- Lower body of a 96 g folding camera drone. It carries battery, camera and rear arm hinges. 200,000 a year; dry use.
- Datum, mm: x from the middle, y toward the tail, z from the ground.
- Deck above: rests at z 31 in front, 23.3 behind; 1.7 screws at (±10, −42); its 3.6 posts end at (±16.4, 55, 8.5).
- Rear arms: pivot at (±19.7, 48.5), undersides z 9.45, bores 4.7, grooves 0.45 deep, running inward along x when open. Hold each open against 10 mN m with ample margin; 10 N knock 63 out.
- Battery: 27.8 × 62.5 × 12, nose y −4, underside z 9.4; 4-wide catch facing the tail at y 56.5; thumb tab to y 63; keyway under its nose, x −12 to −10, 2.3 deep, 3.3 high.
- Camera: 12-wide drum, 4 mm trunnions at y −50, z 20.5, a 1 mm O-ring each side.
- Contact leaves: screwed at (±5, −17.3, 12).
- Antenna: 2.6 × 24, across y −38, z 11.5.
- Belly cover: screws at (±9.7, −25.3), (0, 14).
- WiFi board: taped under the floor. Its leads and their plug pass up at (9.6, −13), the camera's ribbon down at (0, −24.5).
- Upper shell: two of its screws, heads 3.2, go up through the floor at (±9.5, 25).

Many seats must sit true to one another, and two of them need springs. One ABS moulding gives both. It draws vertically, with 1 mm walls.

- **Rear hinges.** The tail floor is 1.7 mm thick. A tongue 14 × 6.5 mm is slotted out of it beneath each arm, with a wedge for the arm's grooves. It gives about 8 N/mm. Passing the wedge bends it 0.8 mm, at about 27 MPa. Hollow 4.6 mm pins leave 0.1 mm of play in the arms. The side walls end ahead of the hinges, so the arms can swing.
- **Camera.** Cheeks 13.7 mm apart leave 0.85 mm beside the drum, which squeezes each O-ring by 15%. The bearings are open at the top, so the camera drops in.
- **Battery.** Ribs stop its nose 0.3 mm past the latched position, and a slot takes its catch. The floor runs on as two horns beside the thumb tab, which guard it in a fall.

CAD program (CadQuery, mm):

```python
"""Lower shell."""

import math
import cadquery as cq

WALL = 1
DRAFT, RIB_DRAFT = 1.0, 0.6
GAP, CEMENT = 0.1, 0.04  # play between mouldings that locate each other, and in a cemented seat
SMALL = dict(pilot=1.1, depth=4.6, boss=3.0)
LARGE = dict(pilot=1.35, depth=5.6, clear=1.9, boss=3.6, head=3.2)
FRONT_SEAM, REAR_SEAM, RAMP = 32, 24.3, (-11.5, -2)  # top of the deck, and where it slopes from the one to the other
HULL_HALF, EAR_X, EAR_Y, TAIL_Y = 15.3, 23.6, (38, 44), 57.5
HULL_PLAN = [(12.8, -58.5), (14.6, -56.7), (15.4, -8), (15.4, 41)]
FLOOR_Z = 8.2  # underside of the lower shell
CHIN = [(-58.5, 24), (-55.5, 16), (-43, FLOOR_Z)]  # y, z of its creases
CHIN_CORNER = [(14.5, -57, 24), (8.6, -55.5, 16), (14.3, -35, FLOOR_Z)]
FOOT_AT, FOOT = (11, 41), (2, 6)  # tail feet
BACK_SCREW = (9.5, 25)
HULL_SCREW = (10, -42)
BELLY_Z = 2.6
BELLY_SCREWS = [(9.7, -25.3), (-9.7, -25.3), (0, 14)]
RIBBON_SLOT = (0, -24.5, 14, 6)  # in the floor
TAB_GUARD = [(7, 58.3), (7.6, 64.3), (12, 64.3), (15.5, TAIL_Y)]  # the floor runs on past the battery's tab on both sides
REAR = dict(hinge=(19.7, 48.5), sweep=5, pip=185)
KNUCKLE_R = 5
HEEL = -0.85
PIVOT_PLAY = 0.2
PIVOT_PIN, PIN_CORE, LEAD_IN = 4.6, 2.2, 0.3  # the hollow pin is long enough for an arm to stand on it
KNUCKLE_LIFT, SPIGOT = 0.25, (5.6, 2)  # the detent lifts the knuckle against its socket; the cover's plug in it: length from the hinge, height
REAR_STOP = -6.8
POST_SPIGOT = 0.7
TONGUE, TONGUE_T, TONGUE_SLOT, TONGUE_TIP = (14, 6.5), 1.7, 0.75, 3.45
FLANK, WEDGE_TOP, WEDGE_BEND, WEDGE_BITE = 55, 0.5, 0.35, 0.45  # how far the seated tongue is bent, and how much further to let go
CAMERA_Y = -50
CAMERA_Z = 20.5
BEZEL_D = 7.6
CAMERA_PIN = 4
CHEEK_X = 6.85
CAMERA_LIP = 13.2
BATTERY_Y = -4
BATTERY_Z = 9.4
END_STOP, OVERTRAVEL = (10.5, 4, 5), 0.3  # the ribs that its nose meets: x, length, height; how far it goes in past the latch
KEY = (1.8, 3)  # length and height of the nose on the right stop, which keeps an upturned battery off the contacts
CATCH_Y = 60.5
CATCH = (4, 2.2, 1)
ENTRY = 0.7
CHARGE_BOARD_Y = 2.4
CONTACT_X, CONTACT_Z, CONTACT_WIDTH, CONTACT_T = 5, 12, 3.6, 0.3
CONTACT_FOOT = 13.5
CONTACT_LEG = 6
CONTACT_BEND = 60
CONTACT_R = 0.9
CONTACT_PRESS = 0.6  # the leaf is drawn free, this far into its land: it presses with 1.4 N, and reaches 0.6 of yield at 1.4 deep
ANTENNA = (2.6, 24)
ANTENNA_AT = (0, -38, 11.5)
ANTENNA_SEAT = 7
WIFI_PAD = (9.6, -13)
WIFI_WAY = (4, 6.4)


def cos(degrees):
    return math.cos(math.radians(degrees))


def tan(degrees):
    return math.tan(math.radians(degrees))


def whole(half):
    """A symmetric outline from its half at +x."""
    return [*half, *[(-x, y) for x, y in reversed(half)]]


def pairs(*places):
    return [(side * x, y) for x, y in places for side in (1, -1)]


def around(x, y, width, length):
    """The limits x0, x1, y0, y1 of a rectangle about its centre."""
    return x - width / 2, x + width / 2, y - length / 2, y + length / 2


def rib(x0, x1, y0, y1, root, tip):
    """A rib that has this outline at its tip and grows toward its root."""
    growth = 2 * abs(root - tip) * tan(RIB_DRAFT)
    return (
        cq.Workplane("XY", origin=((x0 + x1) / 2, (y0 + y1) / 2, root))
        .rect(x1 - x0 + growth, y1 - y0 + growth)
        .extrude(tip - root, taper=RIB_DRAFT)
    )


def posts(places, root, tip, d):
    """Round posts, or the pins that core them, d across at the tip."""
    height = abs(root - tip)
    post = cq.Solid.makeCone(
        d / 2 + height * tan(RIB_DRAFT), d / 2, height, cq.Vector(0, 0, root), cq.Vector(0, 0, math.copysign(1, tip - root))
    )
    return cq.Workplane(obj=cq.Compound.makeCompound([post.moved(cq.Location((x, y, 0))) for x, y in places]))


def pins(places, z0, z1, d):
    return cq.Workplane("XY", origin=(0, 0, z0)).pushPoints(places).circle(d / 2).extrude(z1 - z0)


def pilots(places, mouth, way, screw):
    """Cored holes for tapping screws, up (1) or down (-1) from their mouths."""
    depth = screw["depth"]
    return posts(places, mouth, mouth + way * depth, screw["pilot"] - depth * tan(RIB_DRAFT))


def block(x0, x1, y0, y1, z0, z1):
    return cq.Workplane("XY", origin=(x0, y0, z0)).box(x1 - x0, y1 - y0, z1 - z0, centered=False)


def across(points, half=100):
    """A profile of (y, z), drawn out to both sides."""
    return cq.Workplane("YZ").polyline(points).close().extrude(half, both=True)


def rod(start, length, d):
    """A round bar along x."""
    return cq.Workplane("YZ", origin=start).circle(d / 2).extrude(length)


def twice(shape):
    """A feature at +x, and its mirror image."""
    return shape.mirror("YZ", union=True)


def by_hinge(arm, along, aside):
    """Where a point beside an open arm's hinge lies in the body, at +x."""
    at = cq.Location((*arm["hinge"], 0), (0, 0, arm["sweep"])) * cq.Location((along, -aside, 0))
    x, y, _ = at.toTuple()[0]
    return x, y


def below_seam(drop=0):
    """All that lies under the deck's top, or so much lower."""
    shift = drop * math.tan(math.atan2(FRONT_SEAM - REAR_SEAM, RAMP[1] - RAMP[0]) / 2)
    return across([(-120, -40), (120, -40), (120, REAR_SEAM - drop), (RAMP[1] - shift, REAR_SEAM - drop),
                   (RAMP[0] - shift, FRONT_SEAM - drop), (-120, FRONT_SEAM - drop)])


def wedge(start, end, height):
    """A ridge along x with the detent's flanks."""
    top = WEDGE_TOP / 2
    profile = whole([(top + height / tan(FLANK), 0), (top, height)])
    return cq.Workplane("YZ", origin=(start, 0, 0)).polyline(profile).close().extrude(end - start)


WEDGE_H, PIN_H = KNUCKLE_LIFT + WEDGE_BEND + WEDGE_BITE, KNUCKLE_LIFT + WALL + SPIGOT[1] + LEAD_IN


def detent(arm, face):
    """The slot round the springy tongue under an arm's knuckle, and the hollow in the pivot pin; then the pin and the tongue's wedge."""
    (length, width), r = TONGUE, PIVOT_PIN / 2
    root, half = TONGUE_TIP + length, width / 2
    slot = block(TONGUE_TIP - TONGUE_SLOT, root, -half - TONGUE_SLOT, half + TONGUE_SLOT, -3, 0).cut(
        block(TONGUE_TIP, root, -half, half, -3, 0)
    )
    hollow = posts([(0, 0)], -TONGUE_T, PIN_H - WALL, PIN_CORE)
    pin = (
        cq.Workplane("XZ")
        .polyline([(0, 0), (r + LEAD_IN, 0), (r, LEAD_IN), (r, PIN_H - LEAD_IN), (r - LEAD_IN, PIN_H), (0, PIN_H)])
        .close()
        .revolve(360, (0, 0, 0), (0, 1, 0))
    )

    def placed(shape):
        return twice(shape.rotate((0, 0, 0), (0, 0, 1), arm["sweep"] - arm["pip"]).translate((*arm["hinge"], face)))

    return placed(slot.union(hollow)), placed(pin.union(wedge(TONGUE_TIP, KNUCKLE_R, WEDGE_H)))


TAIL_POST = by_hinge(REAR, HEEL - LARGE["boss"] / 2 - 0.04, REAR_STOP)
HULL_FLOOR = FLOOR_Z + WALL
TAIL_FLOOR, POST_FOOT = HULL_FLOOR - TONGUE_T, HULL_FLOOR - POST_SPIGOT


def hull(inset=0):
    """The lower shell's outside, with the facets of its chin; with an inset, the room inside."""
    facets = [((0, *a), (0, b[1] - a[1], a[0] - b[0])) for a, b in zip(CHIN, CHIN[1:])]
    a, b, c = [cq.Vector(*point) for point in CHIN_CORNER]
    normal = (b - a).cross(c - a)
    facets += [((side * a.x, a.y, a.z), (side * normal.x, normal.y, normal.z)) for side in (1, -1)]
    plan = cq.Workplane("XY", origin=(0, 0, FRONT_SEAM)).polyline(whole(HULL_PLAN)).close()
    if inset:
        plan = plan.offset2D(-inset, "intersection")
    body = plan.extrude(FLOOR_Z + inset - FRONT_SEAM, taper=DRAFT)
    for origin, outward in facets:
        facet = cq.Workplane(cq.Plane(origin=origin, normal=outward)).workplane(offset=-inset)
        body = body.cut(facet.rect(400, 400).extrude(200))
    return body


def camera_bay():
    return rib(-CHEEK_X + 0.04, CHEEK_X - 0.04, -62, CAMERA_Y + BEZEL_D / 2, 5, CAMERA_Z + BEZEL_D / 2)


def hull_tail():
    """The side walls end ahead of the rear hinges."""
    end = EAR_Y[0] - 2 * GAP
    return across([(end, HULL_FLOOR), (80, HULL_FLOOR), (80, 40), (end - 1, 40)])


def tail_floor():
    """The thick floor under the rear hinges; its end is chamfered for the battery, and guards the battery's tab."""
    plan = whole([(HULL_HALF - 1, EAR_Y[0] - 0.6), (EAR_X, EAR_Y[1]), (EAR_X, TAIL_Y), *TAB_GUARD[::-1]])
    return (
        cq.Workplane("XY", origin=(0, 0, TAIL_FLOOR))
        .polyline(plan)
        .close()
        .extrude(HULL_FLOOR - TAIL_FLOOR)
        .faces(">Z")
        .edges("|X")
        .filter(lambda edge: edge.Center().y > TAIL_Y + GAP)
        .chamfer(ENTRY)
    )


CONTACT_REACH = CONTACT_FOOT + CONTACT_LEG * cos(CONTACT_BEND) - (CONTACT_R + CONTACT_T) * (1 / cos(CONTACT_BEND / 2) - 1)  # from its screw to its crest
CONTACT_Y = BATTERY_Y + CHARGE_BOARD_Y + CONTACT_PRESS - CONTACT_REACH


def make_lower_shell():
    slot, pivot = detent(REAR, HULL_FLOOR)
    inside = hull(WALL / 2)
    shell = hull().intersect(below_seam(WALL)).cut(hull(WALL)).cut(hull_tail()).union(tail_floor())

    # Cheeks of the camera's bay, with the lip that stops it
    cheeks = rib(-CHEEK_X - WALL, CHEEK_X + WALL, -60, CAMERA_Y + BEZEL_D / 2 + WALL + 0.2, FLOOR_Z, CAMERA_Z)
    shell = (
        shell.union(cheeks.intersect(inside))
        .cut(rib(-CHEEK_X + 0.1, CHEEK_X - 0.1, CAMERA_Y, CAMERA_Y + 8, CAMERA_Z + 1, CAMERA_LIP))
        .cut(camera_bay())
        .cut(rod((-10, CAMERA_Y, CAMERA_Z), 20, CAMERA_PIN + PIVOT_PLAY))
    )

    # Rear hinges and tail feet
    shell = shell.union(pivot).cut(slot).union(twice(rib(*around(*FOOT_AT, *FOOT), FLOOR_Z, 0)))

    # Screw bosses, and ways for the screwdriver
    shell = (
        shell.union(posts(pairs(HULL_SCREW), FLOOR_Z, FRONT_SEAM - WALL, LARGE["boss"]).intersect(inside))
        .cut(pilots(pairs(HULL_SCREW), FRONT_SEAM - WALL, -1, LARGE))
        .union(posts(BELLY_SCREWS, FLOOR_Z, BELLY_Z + WALL, SMALL["boss"]))
        .cut(pilots(BELLY_SCREWS, BELLY_Z + WALL, 1, SMALL))
        .cut(pins(pairs(TAIL_POST), POST_FOOT, HULL_FLOOR, LARGE["boss"] + 1.5 * GAP))
        .cut(pins(pairs(TAIL_POST), TAIL_FLOOR, HULL_FLOOR, LARGE["clear"]))
        .cut(pins(pairs(BACK_SCREW), FLOOR_Z, HULL_FLOOR, LARGE["head"] + 0.8))
    )

    # Seats of the contacts, each in a fork that keeps it straight; the battery's end stops; its catch; cable ways
    shell = shell.union(posts(pairs((CONTACT_X, CONTACT_Y)), HULL_FLOOR, CONTACT_Z, CONTACT_WIDTH))
    shell = shell.cut(pilots(pairs((CONTACT_X, CONTACT_Y)), CONTACT_Z, -1, SMALL))
    for x in (CONTACT_X - CONTACT_WIDTH / 2 - GAP - WALL, CONTACT_X + CONTACT_WIDTH / 2 + GAP):
        shell = shell.union(twice(rib(x, x + WALL, CONTACT_Y - 4, CONTACT_Y - 2, HULL_FLOOR, CONTACT_Z + 1)))
    x, length, height = END_STOP
    stop = BATTERY_Y - OVERTRAVEL
    face, half = BATTERY_Y + CATCH_Y, CATCH[0] / 2 + 4 * GAP
    shell = (
        shell.union(twice(rib(x, x + WALL, stop - length, stop - 0.05, HULL_FLOOR, BATTERY_Z + height)))
        .union(rib(-x - WALL, -x, stop - WALL, BATTERY_Y + KEY[0], HULL_FLOOR, BATTERY_Z + KEY[1]))
        .cut(block(-half, half, face - CATCH[1] - OVERTRAVEL, face + 0.03, TAIL_FLOOR, HULL_FLOOR))
        .cut(block(*around(*RIBBON_SLOT), FLOOR_Z, HULL_FLOOR))
        .cut(block(*around(*WIFI_PAD, *WIFI_WAY), FLOOR_Z, HULL_FLOOR))
    )

    # Seats of the antenna
    seat = rib(*around(ANTENNA_SEAT, ANTENNA_AT[1], WALL, ANTENNA[0] + 2 * WALL), HULL_FLOOR, ANTENNA_AT[2])
    return shell.union(twice(seat.cut(rod(ANTENNA_AT, ANTENNA[1] / 2, ANTENNA[0] + CEMENT))))


result = make_lower_shell()
```
